A toy cannon holds three darts and fires them in turn with one sprung striker, which a slow rotor carries round behind them. This piece holds the darts and works the striker. Datum: the barrel's axis, with z 0 where the striker's tip rests; z forward.

- Darts: 120° apart on radius 8, one at the top. Shank 4.7 mm; flat tail 4.2 × 1 with 4.8 mm barbs. Shoulders, 24 mm ahead of the tail's end, must rest at z 20.
- Striker: 6 mm, domed, on radius 8, turning counterclockwise seen from the front at 0.5 turn/s. Draw it back 5 mm against 3.4 to 8.4 N and release it at each dart.
- Rotor: 2.7 mm journal to z 4, needs a bearing; its carrier stays behind z −5.5.
- Barrel halves: groove z 0 to 2, radius 12.2 to 13.3, with a 2.2 mm key on the right.
- The front ring's mouth has radius 12.4.
- Nails, toothpicks and pen refills must not reach the striker.
- 100,000 a year.

One ABS moulding does it all, parted in a 2 mm plate whose rim lies in the barrel's groove. A notch takes the key, so the plate cannot turn.

Three 5 mm tubes run forward to z 20, where the darts' shoulders rest. The plate closes each tube except for a slot of 4.4 × 1.25 mm. The dart's tail passes it, catches by its barbs and stands 4 mm behind. The shaft of a nail, toothpick or refill stops on the plate; whether a slender tip can still reach the striker is to be tested. A small funnel leads the tail in.

Behind the plate, three ramps rise 5 mm between 30° and 97° past each tube. They end 23° before the next one, 3.2 mm on radius 8, about the striker's own radius, so it drops as it comes over the dart. At 8.4 N the slope needs 8.4 × 5 / 9.4 × 8 = 36 N mm from the rotor, before friction. A 3.1 mm bore, 4.5 mm deep, carries the journal.

The part in build123d (millimetres):

```python
"""Muzzle. z runs forward from the back of its plate, whose rim is trapped between the cannon's halves."""

import math
from build123d import *

DRAFT = 0.75  # ribs, bosses and bores
WALL = 1.7
LEAD_IN = 0.4  # the chamfer on pegs and posts, and the countersink of bores
SPIGOT_D = 30
PLATE_AT = -97
PLATE_THICK = 2
PLATE_HOLD = 12.2
TUBES, TUBE_RADIUS, TUBE_D, TUBE_BORE, TUBE_END = 3, 8, 7.6, 5, -117
DART_SLOT = (4.4, 1.25)
RAMP_HIGH, RAMP_FROM, RAMP_TO = 5, 30, 97
ROTOR_JOURNAL = 2.7  # runs in the muzzle


def cos(degrees):
    return math.cos(math.radians(degrees))


def sin(degrees):
    return math.sin(math.radians(degrees))


def tan(degrees):
    return math.tan(math.radians(degrees))


def polar(radius, angle, centre=(0, 0)):
    return centre[0] + radius * cos(angle), centre[1] + radius * sin(angle)


def bearing(a, b):
    """The direction from a to b, in degrees."""
    return math.degrees(math.atan2(b[1] - a[1], b[0] - a[0]))


def cut(*tools):
    add(list(tools), mode=Mode.SUBTRACT)


def rod(a, b, d, d_end=None):
    """A cylinder or cone from a to b."""
    a, way = Vector(a), Vector(b) - Vector(a)
    if d_end is None or abs(d_end - d) < 1e-6:
        return Solid.make_cylinder(d / 2, way.length, Plane(a, z_dir=way))
    return Solid.make_cone(d / 2, d_end / 2, way.length, Plane(a, z_dir=way))


def pin(at, z0, z1, d, grow=0):
    """A round feature along z, d across at z0. grow 1 or -1: it widens or narrows toward z1 by the draft."""
    return rod((*at, z0), (*at, z1), d, d + 2 * grow * tan(DRAFT) * abs(z1 - z0))


def countersink(at, z, d, way, lead=LEAD_IN):
    """The lead-in of a bore that runs that way along z from its mouth at z."""
    return rod((*at, z - 0.1 * way), (*at, z + (lead + 0.3) * way), d + 2 * lead + 0.2, d - 0.6)


def inset(points, by):
    """The polygon with each side moved inward."""
    turn = math.copysign(1, sum(a[0] * b[1] - a[1] * b[0] for a, b in zip(points, points[1:] + points[:1])))
    out = []
    for a, p, b in zip(points[-1:] + points[:-1], points, points[1:] + points[:1]):
        u, v = polar(1, bearing(a, p) + 90 * turn), polar(1, bearing(p, b) + 90 * turn)
        reach = by / (1 + u[0] * v[0] + u[1] * v[1])
        out.append((p[0] + (u[0] + v[0]) * reach, p[1] + (u[1] + v[1]) * reach, *p[2:]))
    return out


def outline(points, z=0.0):
    """A closed outline through corners (x, y) or (x, y, radius)."""
    edges, ends = [], []
    for a, p, b in zip(points[-1:] + points[:-1], points, points[1:] + points[:1]):
        corner = Vector(p[0], p[1], z)
        u, v = ((Vector(q[0], q[1], z) - corner).normalized() for q in (a, b))
        half, radius = u.get_angle(v) / 2, p[2] if len(p) > 2 else 0
        ends.append((corner + u * (radius / tan(half)), corner + (u + v).normalized() * (radius / sin(half) - radius), corner + v * (radius / tan(half))))
    for here, after in zip(ends, ends[1:] + ends[:1]):
        if (here[0] - here[2]).length > 1e-6:
            edges.append(Edge.make_three_point_arc(*here))
        edges.append(Edge.make_line(here[2], after[0]))
    return Wire(edges)


def prism(points, z0, z1, grow=0, draft=DRAFT):
    """The outline at z0, carried to z1. grow 1 or -1: it widens or narrows on the way by the draft."""
    if not grow:
        return Solid.extrude(Face(outline(points, z0)), (0, 0, z1 - z0))
    return Solid.make_loft([outline(points, z0), outline(inset(points, -grow * tan(draft) * abs(z1 - z0)), z1)], ruled=True)


def rect(x0, x1, y0, y1, radius=0):
    return [(x0, y0, radius), (x1, y0, radius), (x1, y1, radius), (x0, y1, radius)]


def block(x0, x1, y0, y1, z0, z1, grow=0, radius=0):
    return prism(rect(x0, x1, y0, y1, radius), z0, z1, grow)


def turned(profile, at=Location()):
    """A body of revolution about z, from a closed outline in radius and height."""
    return Solid.revolve(Face(outline(profile)).moved(Plane.XZ.location), 360, Axis.Z).moved(at)


def ramp(turn):
    """A face cam behind the muzzle plate, between two tubes."""
    steps = [(turn + RAMP_FROM + (RAMP_TO - RAMP_FROM) * k / 6, RAMP_HIGH * k / 6) for k in range(7)]
    return Solid.make_loft([Wire.make_polygon([(*polar(TUBE_RADIUS + dr, a), z) for dr, z in ((-2.1, 1), (2.1, 1), (1.9, -rise - 0.02), (-1.9, -rise - 0.02))]) for a, rise in steps])


long, places, (slot, slit), rim = PLATE_AT - TUBE_END, [k * 360 / TUBES + 90 for k in range(TUBES)], DART_SLOT, SPIGOT_D / 2 - WALL - 0.15
floor = rect(TUBE_RADIUS - slot / 2, TUBE_RADIUS + slot / 2, -slit / 2, slit / 2)
funnel = prism(inset(floor, -0.5), PLATE_THICK + 0.1, PLATE_THICK - 0.9, -1, 30) & pin((TUBE_RADIUS, 0), 0, 5, TUBE_BORE - 0.05)
with BuildPart() as muzzle:
    add(turned([(0, 0), (PLATE_HOLD - 0.1, 0), (rim, 0.18), (rim, PLATE_THICK - 0.18), (PLATE_HOLD - 0.1, PLATE_THICK), (0, PLATE_THICK)]))
    add([pin(polar(TUBE_RADIUS, a), 1, long, TUBE_D + 0.4, -1) for a in places] + [pin((0, 0), 1, long - 5, 5.2, -1)])
    add([ramp(a) for a in places])
    cut(*(pin(polar(TUBE_RADIUS, a), PLATE_THICK, long + 1, TUBE_BORE, 1) for a in places), *(tool.rotate(Axis.Z, a) for a in places for tool in (prism(floor, -1, 3), funnel)))
    cut(pin((0, 0), -1, 4.5, ROTOR_JOURNAL + 0.4), countersink((0, 0), 0, ROTOR_JOURNAL + 0.4, 1), block(-SPIGOT_D, 0.2 - PLATE_HOLD, -1.2, 1.2, -1, 3))

result = muzzle.part
```
